Design the middle section of a small servo's case, which holds motor, angle sensor and gear axes. Heights run from its upper joint, x from mid-length, in mm. Outlines: 39.7 x 19.8 at 0, 40.1 x 20.2 at the lower joint, -20.8.

- x -10.1: bearing 6 x 12 x 4, inner ring held, 0.8 to 4.8, 267 N sideways. Below it, sensor 10 x 10 x 5, top at -2.9, pilot 4.5, shaft 3 rising to the gear; ears at y ±6.8 for 1.7 screws.
- x 1.15: pressed bush 4 x 2.4, top at -1.15, under a 15.1 wheel.
- x 9.85: motor 17 x 18, face at -4.2, boss 4.4, face holes 1.6 at y 5 and -6.5; 3.45 pinion up to 0.3.
- x 10.75: fixed 2 mm pin from 1.6 up, inside a gear bell bored 7.6, crown at 4.3, its rim a 16.0 wheel from 0.3 to 1.5.

Four 2 mm screws pass at (±17.7, ±7.7). Lid, cover and a board, top at -23.9, locate here. Dry use; 60,000 yearly.

One moulding sets every axis at the deck, so their spacing there doesn't depend on assembly. PA6-GF30 is stiff enough and moulds this detail in one shot; walls are 1.2 with 0.5° draft.

A 1.4 deck separates gears from motor. The bearing sits on a hollow spigot that lets the sensor's shaft through. Its foot sees 267 × 4.3 / 30 mm³ = 38 MPa, so three webs brace it, the two across the case widening toward it.

A stepped tower rises inside the gear bell. Its lower part hoods the pinion and is cut back where the 15.1 wheel meshes; its upper part grips the pin in a seat 2.6 deep. Two studs enter the motor's unequally placed holes, take its torque and fix its polarity.

Four 1.4 dowels and a chamfered lip locate the lid. Below the lower joint, four pegs locate the cover and stop the board, and two round pins keep the board square while it is soldered.

The model, in build123d:

```python
"""Middle case. Heights count from the underside of the closed case: the upper joint is at 27.1, the lower at 6.3."""

from collections import namedtuple
from functools import cache
from math import copysign, radians, tan
from build123d import *

LENGTH = 40.1
WIDTH = 20.2
LOWER_SEAM, UPPER_SEAM = 6.3, 27.1
CORNER_R = 1.0
EDGE_R = 0.15
BLEND_R = 0.2
DRAFT, SHORT_DRAFT = 0.5, 1.5  # on deep walls and on low ones
WALL, ROOM_R, FLOOR_R, MOULD_PLAY = 1.2, 0.5, 0.3, 0.1
SCREW_X = 17.7
SCREW_Y = 7.7
SCREW_HOLE_D = 2.2
POST_R = 2.1
Teeth = namedtuple("Teeth", "module count shift width backlash topped", defaults=(0,))
TOPPED = 0.15
MOTOR_PINION, WHEEL_1 = Teeth(0.3, 9, 0.4, 1.8, 0.02, TOPPED), Teeth(0.3, 49, -0.4, 1.0, 0.04)
PINION_1, WHEEL_2 = Teeth(0.3, 12, 0.4, 1.9, 0.02, TOPPED), Teeth(0.3, 52, -0.4, 1.2, 0.04)
PINION_3, OUTPUT_WHEEL = Teeth(0.5, 12, 0.35, 4.5, 0.015, TOPPED), Teeth(0.5, 33, -0.35, 4.0, 0.015)


def centres(pinion, wheel):
    return pinion.module * (pinion.count + wheel.count) / 2


def tip_d(teeth):
    return teeth.module * (teeth.count + 2 + 2 * teeth.shift - 2 * teeth.topped)


OUTPUT_X = -10.1
CENTRE_X = OUTPUT_X + centres(PINION_3, OUTPUT_WHEEL)
SHORT_PIN_X = CENTRE_X + centres(PINION_1, WHEEL_2)
MOTOR_X = CENTRE_X + centres(MOTOR_PINION, WHEEL_1)
WHEEL_1_Z = 26.0
WHEEL_2_Z = 27.4
OUTPUT_Z = 29.1
END_PLAY, TIP_ROOM, LEAD_IN, LEAD_IN_ANGLE = 0.1, 0.3, 0.3, 30
BELL_DEEP = 4.0
BORE_D = 2.0
PIN_PLAY = 0.015
PIN_D = BORE_D - PIN_PLAY
BUSH_D = 4.0
BUSH_L = 2.4
BUSH_BOSS_D = 6.8
NYLON_PRESS, SMALL_PRESS = 0.03, 0.02  # in moulded seats: of the bush, and of the short pin
DECK_BUSH_TOP = WHEEL_1_Z - END_PLAY / 2
DECK_BUSH_Z = DECK_BUSH_TOP - BUSH_L
Bearing = namedtuple("Bearing", "bore d width inner_ring_d outer_ring_d")
LOWER_BEARING = Bearing(6, 12, 4, 7.7, 10.7)
LOWER_SEAT_DEEP = 2.8
LOWER_BEARING_Z = OUTPUT_Z + LOWER_SEAT_DEEP - LOWER_BEARING.width
SPIGOT_TOP = LOWER_BEARING_Z + LOWER_BEARING.width - END_PLAY
RING_PLAY = 0.01
SPIGOT_D = LOWER_BEARING.bore - RING_PLAY
DOWEL_D = 1.4
DOWEL_H = 2.2
DOWEL_BOSS_D = 3.2
DOWEL_PLACES = [(x, side * 8.4) for x in (-3.85, 5.85) for side in (-1, 1)]
DECK_Z, DECK_T = 25.6, 1.4
LIP_T, LIP_H, LIP_PLAY, LIP_GAP_FROM, LIP_GAP_TO, LIP_GAP_W = 0.85, 1.3, 0.05, 7.0, 13.9, 14.8
TOWER_STEPS = ((7.0, 28.7), (4.6, WHEEL_2_Z + BELL_DEEP - END_PLAY))  # diameter and top
HOOD_Z, TOWER_ROOM, SHORT_PIN_Z = 27.8, 0.2, 28.7
SPIGOT_FOOT_D, SPIGOT_HOLE_D, WEB_T, WEB_H, WEB_ROOT_W = 6.9, 3.4, 1.0, 2.0, 5.0
MOTOR_POCKET_D, BAY_TO, MOTOR_PAD_D = 17.45, 4.0, 7.0
PEG_L = 1.2
PEG_W = 1.1
PEG_X, PEG_Y = SCREW_X - POST_R - MOULD_PLAY - PEG_L / 2, WIDTH / 2 - WALL - MOULD_PLAY - PEG_W / 2
LOCATOR_X, LOCATOR_D, LOCATOR_Z = -6.2, 1.1, 1.6  # two pins that pass through notches of the board
MOTOR_Z = 22.9
MOTOR_BOSS_D = 4.4
FACE_HOLES, FACE_HOLE_D, FACE_HOLE_DEEP = [(0, 5.0), (0, -6.5)], 1.6, 1.3  # unequal, so that it seats with one polarity only
POT_W = 10.0
POT_H = 5.0
POT_PILOT_D = 4.5
POT_PILOT_H = 0.8
POT_EAR_Y = 6.8
POT_EAR_W = 3.6
POT_EAR_T = 0.6
POT_SCREW_L = 5
POT_PILOT_HOLE = 1.35
POT_Z = DECK_Z - DECK_T
BOARD_Z = 2.2
BOARD_T = 1.0
UP = (Align.CENTER, Align.CENTER, Align.MIN)
SCREW_PLACES = [(sx * SCREW_X, sy * SCREW_Y) for sx in (-1, 1) for sy in (-1, 1)]


def level(z):
    return Plane.XY.offset(z)


def case_size(z, inset=0.0):
    """Length and width of the case at a height above the lower seam."""
    less = 2 * (inset + (z - LOWER_SEAM) * tan(radians(DRAFT)))
    return LENGTH - less, WIDTH - less


def extrude_drafted(amount, angle, mode=Mode.ADD, end_r=0):
    """Extrudes the pending sketch along z, its sides leaning in by the mould's draft and its far end rounded by end_r."""
    for prism in extrude(amount=amount, mode=Mode.PRIVATE).solids():
        faces = prism.faces().sort_by(Axis.Z, reverse=amount < 0)
        prism = prism.draft(faces[1:-1], Plane(faces[0].center(), z_dir=(0, 0, amount)), angle)
        if end_r:
            prism = prism.fillet(end_r, prism.faces().sort_by(Axis.Z, reverse=amount < 0)[-1].edges())
        add(prism, mode=mode)


def boss(x, z, d, amount, angle, mode=Mode.ADD, y=0):
    """A round, drafted boss or hole."""
    with Locations((x, y, z)):
        narrow, way = d / 2 - abs(amount) * tan(radians(angle)), (180 * (amount < 0), 0, 0)
        if angle:
            Cone(d / 2, narrow, abs(amount), align=UP, rotation=way, mode=mode)
        else:
            Cylinder(d / 2, abs(amount), align=UP, rotation=way, mode=mode)


def lead_in(x, z, d, way, y=0):
    """Chamfers the mouth of a hole that runs up (1) or down (-1) from z."""
    boss(x, z, d + 2 * LEAD_IN * tan(radians(LEAD_IN_ANGLE)), copysign(1.5 * LEAD_IN, way), LEAD_IN_ANGLE, Mode.SUBTRACT, y)


def seat(x, z, d, deep, y=0):
    """A seat without draft, with a lead-in at its mouth."""
    boss(x, z, d, deep, 0, Mode.SUBTRACT, y)
    lead_in(x, z, d, deep, y)


def corner_posts(radius):
    """Four blocks, rounded about the screws, that run out through the corners."""
    with BuildSketch() as posts:
        with GridLocations(2 * (SCREW_X + POST_R), 2 * (SCREW_Y + POST_R), 2, 2):
            RectangleRounded(2 * (POST_R + radius), 2 * (POST_R + radius), radius)
    return posts.sketch


def room_outline(z, inset=0.0):
    """The space inside the walls and between the screw posts, drawn in by inset."""
    with BuildSketch() as room:
        Rectangle(*case_size(z, WALL + inset))
        add(corner_posts(POST_R + inset), mode=Mode.SUBTRACT)
        if inset < ROOM_R:
            along, across = room.vertices().group_by(Axis.X), room.vertices().group_by(Axis.Y)
            fillet(along[0] + along[-1] + across[0] + across[-1], ROOM_R)
    return room.sketch


def top_edges(part):
    return part.edges().group_by(Axis.Z)[-1]


@cache
def middle_skin():
    """The outside of the middle case and all that stands on its deck, as a solid."""
    lip_top, tower_top = UPPER_SEAM + LIP_H, TOWER_STEPS[-1][1]
    with BuildPart() as skin:
        with BuildSketch(level(LOWER_SEAM)):
            RectangleRounded(LENGTH, WIDTH, CORNER_R)
        extrude_drafted(UPPER_SEAM - LOWER_SEAM, DRAFT, end_r=EDGE_R)
        fillet(skin.edges().group_by(Axis.Z)[0], EDGE_R)  # the rounded rims mark both seams

        # lip that leads the top case on, cut away at the dowels and where wheel 2 passes
        with BuildSketch(level(UPPER_SEAM)):
            add(room_outline(UPPER_SEAM, LIP_PLAY))
        extrude_drafted(LIP_H, DRAFT)
        chamfer(top_edges(skin), LEAD_IN)
        with BuildSketch(level(lip_top)):
            add(room_outline(UPPER_SEAM, LIP_PLAY + LIP_T))
        extrude_drafted(DECK_Z - lip_top, DRAFT, Mode.SUBTRACT)
        with BuildSketch(level(UPPER_SEAM)):
            with Locations((LIP_GAP_FROM, 0)):
                Rectangle(LIP_GAP_TO - LIP_GAP_FROM, WIDTH, align=(Align.MIN, Align.CENTER))
                Rectangle(LENGTH, LIP_GAP_W, align=(Align.MIN, Align.CENTER))
            with Locations(*DOWEL_PLACES):
                Rectangle(DOWEL_BOSS_D + 2 * TIP_ROOM, DOWEL_BOSS_D)
        extrude(amount=LIP_H, mode=Mode.SUBTRACT)

        # dowels, each on a foot that rises from the deck
        for x, y in DOWEL_PLACES:
            boss(x, DECK_Z, DOWEL_BOSS_D - 2 * TIP_ROOM, UPPER_SEAM - DECK_Z, DRAFT, y=y)
            boss(x, UPPER_SEAM, DOWEL_D, DOWEL_H, 0, y=y)
        chamfer(top_edges(skin), LEAD_IN)

        # tower that hoods the motor pinion and carries the short pin, cut back for wheel 1
        for d, top in TOWER_STEPS:
            with BuildSketch(level(DECK_Z)):
                with Locations((SHORT_PIN_X, 0)):
                    Circle(d / 2)
                with Locations((CENTRE_X, 0)):
                    Circle(tip_d(WHEEL_1) / 2 + TOWER_ROOM, mode=Mode.SUBTRACT)
            extrude_drafted(top - DECK_Z, DRAFT)
        seat(SHORT_PIN_X, tower_top, PIN_D - SMALL_PRESS, SHORT_PIN_Z - tower_top)
        seat(CENTRE_X, DECK_Z, BUSH_D - NYLON_PRESS, DECK_BUSH_Z - DECK_Z)

        # spigot of the lower bearing, 6 x 4, braced by three webs; the two across the case take the tooth force and widen toward it
        boss(OUTPUT_X, DECK_Z, SPIGOT_FOOT_D, LOWER_BEARING_Z - DECK_Z, DRAFT)
        boss(OUTPUT_X, LOWER_BEARING_Z, SPIGOT_D, SPIGOT_TOP - LOWER_BEARING_Z, 0)
        chamfer(top_edges(skin), LEAD_IN)
        reach = WIDTH / 2 - WALL - LIP_T + BLEND_R
        with BuildSketch(level(DECK_Z)):
            with Locations((OUTPUT_X, 0)):
                Rectangle(reach, WEB_T, align=(Align.MAX, Align.CENTER))
                Polygon((-WEB_ROOT_W / 2, 0), (WEB_ROOT_W / 2, 0), (WEB_T / 2, reach), (-WEB_T / 2, reach), align=None)
            mirror(about=Plane.XZ)
        extrude_drafted(WEB_H, SHORT_DRAFT)
    return skin.part


deep = POT_Z - LOWER_SEAM
with BuildPart() as case:
    add(middle_skin())

    # bay for potentiometer and board, and the motor's pocket behind a curved wall
    with BuildSketch(level(LOWER_SEAM)):
        add(room_outline(LOWER_SEAM))
        with Locations((BAY_TO, 0)):
            Rectangle(LENGTH, WIDTH, align=(Align.MIN, Align.CENTER), mode=Mode.SUBTRACT)
        with Locations((MOTOR_X, 0)):
            Circle(MOTOR_POCKET_D / 2 + WEB_T, mode=Mode.SUBTRACT)
        with Locations((-PEG_X - PEG_L, PEG_Y + PEG_W), (-PEG_X - PEG_L, -PEG_Y - PEG_W)):
            Rectangle(3 * PEG_L + 0.5, 3 * PEG_W + 1, mode=Mode.SUBTRACT)  # carries a peg
        with Locations((LOCATOR_X, WIDTH / 2 - WALL), (LOCATOR_X, WALL - WIDTH / 2)):
            RectangleRounded(LOCATOR_D + MOULD_PLAY, 2 * (LOCATOR_D + 2 * MOULD_PLAY), ROOM_R, mode=Mode.SUBTRACT)  # carries a pin
    extrude_drafted(deep, DRAFT, Mode.SUBTRACT, FLOOR_R)
    with BuildSketch(level(LOWER_SEAM)):
        with Locations((MOTOR_X, 0)):
            Circle(MOTOR_POCKET_D / 2)
    extrude_drafted(deep, DRAFT, Mode.SUBTRACT, FLOOR_R)
    lead_in(MOTOR_X, LOWER_SEAM, MOTOR_POCKET_D, 1)

    # the motor seats on a cross of webs; its boss centres in the hole that leads up into the hood
    with BuildSketch(level(POT_Z)):
        with Locations((MOTOR_X, 0)):
            Circle(MOTOR_PAD_D / 2)
            Rectangle(MOTOR_POCKET_D + WEB_T, WEB_T)
            Rectangle(WEB_T, MOTOR_POCKET_D + WEB_T)
        with Locations((CENTRE_X, 0)):
            Circle(BUSH_BOSS_D / 2)
    extrude_drafted(MOTOR_Z - POT_Z, SHORT_DRAFT)
    seat(CENTRE_X, DECK_Z, BUSH_D - NYLON_PRESS, DECK_BUSH_Z - DECK_Z)
    boss(MOTOR_X, MOTOR_Z, MOTOR_BOSS_D + MOULD_PLAY / 2, HOOD_Z - MOTOR_Z, DRAFT, Mode.SUBTRACT)
    lead_in(MOTOR_X, MOTOR_Z, MOTOR_BOSS_D + MOULD_PLAY / 2, 1)

    # two studs enter the motor's face: they take its torque and turn each tag to its own hole in the board
    with BuildSketch(level(POT_Z)):
        with Locations((MOTOR_X, 0)), Locations(*FACE_HOLES):
            Circle((FACE_HOLE_D - MOULD_PLAY / 2) / 2)
    extrude_drafted(MOTOR_Z - FACE_HOLE_DEEP + TIP_ROOM - POT_Z, DRAFT, end_r=LEAD_IN)

    # two bosses clock and carry the potentiometer; its pilot and shaft pass up into the spigot
    ear_z, boss_from, boss_to = POT_Z - POT_H + POT_EAR_T, POT_W / 2 + MOULD_PLAY, WIDTH / 2 - WALL
    with BuildSketch(level(POT_Z)):
        with Locations((OUTPUT_X, 0)):
            with GridLocations(0, boss_from + boss_to, 1, 2):
                Rectangle(POT_EAR_W, boss_to - boss_from)
    extrude_drafted(ear_z - POT_Z, DRAFT)
    with Locations((OUTPUT_X, -POT_EAR_Y, ear_z), (OUTPUT_X, POT_EAR_Y, ear_z)):
        Cylinder(POT_PILOT_HOLE / 2, POT_SCREW_L - POT_EAR_T + 0.6, align=UP, mode=Mode.SUBTRACT)
    boss(OUTPUT_X, POT_Z, POT_PILOT_D + MOULD_PLAY, POT_PILOT_H + 2 * MOULD_PLAY, DRAFT, Mode.SUBTRACT)
    lead_in(OUTPUT_X, POT_Z, POT_PILOT_D + MOULD_PLAY, 1)
    boss(OUTPUT_X, POT_Z, SPIGOT_HOLE_D, SPIGOT_TOP - POT_Z, DRAFT, Mode.SUBTRACT)

    # ways of the case screws
    with Locations(*[(x, y, LOWER_SEAM) for x, y in SCREW_PLACES]):
        Cone(SCREW_HOLE_D / 2 + 0.15, SCREW_HOLE_D / 2 - 0.05, UPPER_SEAM - LOWER_SEAM, align=UP, mode=Mode.SUBTRACT)

    # four pegs locate the bottom cover; the board is soldered to the motor while it lies against them
    with BuildSketch(level(LOWER_SEAM)):
        with GridLocations(2 * PEG_X, 2 * PEG_Y, 2, 2):
            RectangleRounded(PEG_L, PEG_W, ROOM_R - MOULD_PLAY)
    extrude_drafted(BOARD_Z + BOARD_T - LOWER_SEAM, SHORT_DRAFT, end_r=EDGE_R)

    # two pins hold the board square to the case meanwhile
    with BuildSketch(level(LOWER_SEAM)):
        with Locations((LOCATOR_X, -PEG_Y), (LOCATOR_X, PEG_Y)):
            Circle(LOCATOR_D / 2)
    extrude_drafted(LOCATOR_Z - LOWER_SEAM, DRAFT, end_r=1.5 * LEAD_IN)

result = case.part
```
